Each side of a robot's lower body needs a wall that closes the gap between the nose frame and the tail frame and lets the drive wheel through. Datum is the middle of its bottom edge, on the outer face.

- The two frames are folded from 1.5 mm steel. Their inner corners stand at y = ±87.1, over the whole height.
- A floor plate lies on top at z = 151. It is held by M4 screws at y = ±44, 20 mm inward of the outer face, driven from above.
- The wheel's axle is at z = 30.5. The tyre is 165 mm across and comes off sideways through the wall. In the wall's plane its rounded shoulder has a radius of 80.2 mm.
- In use the axle rises 4 mm and drops 8 mm, while it moves 1.4 mm forward or 2.7 mm back.

The floor may press down with 100 N. We need 100 a year.

The neighbours are thin steel and the corners must close without a gap, so this is 1.5 mm DC01 sheet, laser-cut, folded once and welded to both frames.

The opening has a radius of 84 mm, centred 4 mm above the resting axle, with straight sides below. With the axle at its resting height, the 165 mm tyre passes it sideways with 1.5 mm to spare at each side. At full drop, when the wheel has also moved back 2.7 mm, its shoulder still clears by 1.1 mm. But the wheel hangs there too when the robot is lifted, and the full tyre then catches the opening's rear edge by 1.2 mm. So the axle must be propped up to its resting height before a wheel is taken off or put on.

Only 3 mm of sheet remains beside the opening at the bottom. These legs are too slender alone, and rely on the welds to the frames. Above the wheel 32 mm of wall is left to carry the floor.

The top folds inward as a flange 110 mm wide and 27 mm deep, between two relief slots. Its two 5.4 mm holes take pressed-in M4 nuts, because nobody can reach a loose nut there once the floor is on.

The model, in CadQuery:

```python
"""Arch wall. The origin is the middle of the outer face, 75.5 above the brief's datum; x runs along the wall (the brief's y), y up and z outward."""

import math
import cadquery as cq

FACET = 88
FACET_ANGLE = 30
HALF_TAN = math.tan(math.radians(FACET_ANGLE / 2))
APOTHEM = FACET / 2 / HALF_TAN
STRETCH = FACET / 2
GROUND_CLEARANCE = 50
PLATE_T = 2
TIER_H = 151
Z_LOWER = GROUND_CLEARANCE + PLATE_T
LOWER_MID = Z_LOWER + TIER_H / 2
CLINCH = {4: (5.4, 7.9), 5: (6.4, 8.7)}  # shank, body
PANEL_T = 2
FRAME_T, FRAME_BEND_R = 1.5, 1.5
FRAME_APOTHEM = APOTHEM - PANEL_T
FACET_END = (FRAME_APOTHEM - FRAME_T) * HALF_TAN  # where two walls meet at their inner edges
SIDE_L = 2 * (STRETCH + FACET_END)
SIDE_FLANGE = 110
DEEP_DEPTH = 27
DEEP_INSET = 20  # a straight driver from above passes the 14 deep flange at the top of the next frame up
RELIEF_W, RELIEF_DEPTH = 1.5, 4.5
ARCH_R, ARCH_RISE = 84, 4  # the arch's centre lies above the axle
TYRE_D = 165
AXLE_Z = TYRE_D / 2


def fold_flange(wall, width, depth):
    """Folds a flange inward from the top of a wall, between two reliefs."""
    zone = FRAME_BEND_R + FRAME_T
    top = TIER_H / 2
    relief_x = (width + RELIEF_W) / 2
    notched = (
        wall.moveTo(0, top)
        .rect(width + RELIEF_W, 2 * RELIEF_DEPTH - RELIEF_W)
        .cutBlind(-FRAME_T)
        .pushPoints([(-relief_x, top), (relief_x, top)])
        .slot2D(2 * RELIEF_DEPTH, RELIEF_W, 90)
        .cutBlind(-FRAME_T)
    )
    flange = (
        cq.Workplane("YZ")
        .moveTo(top - 2 * zone, 0)
        .lineTo(top - zone, 0)
        .tangentArcPoint((top, -zone), relative=False)
        .lineTo(top, -depth)
        .lineTo(top - FRAME_T, -depth)
        .lineTo(top - FRAME_T, -zone)
        .tangentArcPoint((top - zone, -FRAME_T), relative=False)
        .lineTo(top - 2 * zone, -FRAME_T)
        .close()
        .extrude(width / 2, both=True)
    )
    return notched.union(flange)


arch_y = AXLE_Z + ARCH_RISE - LOWER_MID

wall = (
    cq.Workplane("XY")
    .rect(SIDE_L, TIER_H)
    .extrude(-FRAME_T)
    .moveTo(-ARCH_R, arch_y)
    .threePointArc((0, arch_y + ARCH_R), (ARCH_R, arch_y))
    .lineTo(ARCH_R, arch_y - ARCH_R)
    .lineTo(-ARCH_R, arch_y - ARCH_R)
    .close()
    .cutBlind(-FRAME_T)
)
wall = fold_flange(wall, SIDE_FLANGE, DEEP_DEPTH)

holes = (
    cq.Workplane("XZ", origin=(0, TIER_H / 2, 0))
    .pushPoints([(u, -DEEP_INSET) for u in (-STRETCH, STRETCH)])
    .circle(CLINCH[4][0] / 2)
    .extrude(FRAME_T, both=True)
)

result = wall.cut(holes)
```
